- Joins a small motor to a planetary gearhead and keeps the motor's pinion central. Datum: the face that meets the gearhead's gasket; positive toward the motor. Sizes in mm.
- Gearhead: 52 across, with a 35.5 H6 recess whose floor is at -2.5. A loose 0.3 washer lies on that floor.
- Four M4 screws arrive on a 42 circle, tips at 6.7. A 3 dowel, 21.5 from the centre and midway between two of the screws, ends at 3.7.
- Motor: seats at 6.5 on a 35 boss, with a 13.99 nose 2.5 long and three M3 threads on a 22 circle, one of them in line with the dowel. Its 45 rim starts at 8.2.
- The motor's pinion, 13.6 across, must pass through when the motor is fitted.
- M3 x 8 screws go in from the gear side and may enter the motor by 4.
- Carries 0.5 N·m and 13 W of heat.
- 2,000 a year.

Centring decides the order of work: the spigot and the 14 mm bore are cut in one chucking. The same bore takes the motor's nose and lets the 13.6 mm pinion through, so no second register is needed. Aluminium 6061-T6 turns fast, is light and carries the 13 W onward.

The 2.0 mm spigot stops 0.5 mm short of the recess floor, which leaves the loose washer 0.2 mm of play. Once the screws squeeze the 0.3 mm gasket by about 15%, some 0.155 mm of that play is left.

The M3 heads sit in 6 mm counterbores over a 4 mm web. An 8 mm screw then enters the motor by exactly 4 mm, and its head lies 1.5 mm below the spigot's face, clear of the gears. Only 1 mm of wall remains between counterbore and bore.

The body is 8 mm long, enough for 6.7 mm of M4 screw in aluminium. A rear recess 1.5 mm deep lets the motor's boss sink in, which saves that much length. The dowel hole is 5 mm deep, so the dowel never reaches its floor.

The model, in CadQuery:

```python
"""Adapter."""

from math import cos, radians, sin
import cadquery as cq

EDGE, MOUTH, LEAD_IN = 0.2, 0.3, 0.4  # broken edges; chamfers of spigot and hole mouths; of the bore's motor end and the rear rim
SLIP = 0.01
BODY_D = 52
TIE_PCD = 42
TIE_M = 4
TIE_ANGLE = 45
SPIGOT_D = 35.5
SPIGOT_H = 1.7
DOWEL_HOLE = 3.2
DOWEL_DEPTH = 4
DOWEL_XY = (0, 21.5)
DOWEL_ROOM = 1  # the adapter's hole is deeper by this, so that the longest dowel stays off its floor
ADAPTER_L = 8
GASKET_T = 0.3  # drawn as cut, before the screws squeeze it by about 15%
ADAPTER_BORE = 14
BOSS_D, BOSS_IN, BOSS_ROOM = 35, 1.5, 0.5
MOTOR_PCD = 22
MOTOR_HOLE = 3.4
MOTOR_BORE = 6
MOTOR_WEB = 4
MOTOR_ANGLE = 90


def polar(r, angle):
    return r * cos(radians(angle)), r * sin(radians(angle))


def circle_of(diameter, count, start=0):
    return [polar(diameter / 2, start + 360 * k / count) for k in range(count)]


TIE_HOLES = circle_of(TIE_PCD, 4, TIE_ANGLE)
MOTOR_HOLES = circle_of(MOTOR_PCD, 3, MOTOR_ANGLE)


def chamfered(corners):
    """Corners (diameter, z) or (diameter, z, chamfer) of a turned outline, as points (radius, z)."""
    plain = [cq.Vector(c[0] / 2, c[1]) for c in corners]
    points = []
    for k, corner in enumerate(corners):
        sides = (plain[k - 1], plain[(k + 1) % len(plain)]) if len(corner) > 2 else ()
        points += [plain[k] + (side - plain[k]).normalized() * corner[2] for side in sides] or [plain[k]]
    return [(p.x, p.y) for p in points]


def drill_points(body, points, z=0):
    """Points (x, y) at height z of the body, to be drilled upwards from the front."""
    front = cq.Workplane(cq.Plane(origin=(0, 0, z), xDir=(1, 0, 0), normal=(0, 0, -1)))
    return body.copyWorkplane(front).pushPoints([(x, -y) for x, y in points])  # seen from the front, y is reversed


MOTOR_SEAT, ADAPTER_SPIGOT_H = ADAPTER_L - BOSS_IN, SPIGOT_H + GASKET_T
ADAPTER_FRONT = [(ADAPTER_BORE, -ADAPTER_SPIGOT_H, EDGE), (SPIGOT_D - SLIP, -ADAPTER_SPIGOT_H, MOUTH), (SPIGOT_D - SLIP, 0), (BODY_D, 0, EDGE)]
ADAPTER_BACK = [(BODY_D, ADAPTER_L, LEAD_IN), (BOSS_D + BOSS_ROOM, ADAPTER_L, EDGE), (BOSS_D + BOSS_ROOM, MOTOR_SEAT), (ADAPTER_BORE, MOTOR_SEAT, LEAD_IN)]

adapter = (
    cq.Workplane("XZ")
    .polyline(chamfered(ADAPTER_FRONT + ADAPTER_BACK))
    .close()
    .revolve(360, (0, 0, 0), (0, 1, 0))
)
adapter = drill_points(adapter, TIE_HOLES).cskHole(TIE_M, TIE_M + 2 * MOUTH, 90)
adapter = drill_points(adapter, MOTOR_HOLES, -ADAPTER_SPIGOT_H).cboreHole(
    MOTOR_HOLE, MOTOR_BORE, ADAPTER_SPIGOT_H + MOTOR_SEAT - MOTOR_WEB
)
adapter = drill_points(adapter, [DOWEL_XY]).cskHole(
    DOWEL_HOLE, DOWEL_HOLE + 2 * MOUTH, 90, DOWEL_DEPTH + DOWEL_ROOM
)

result = adapter
```
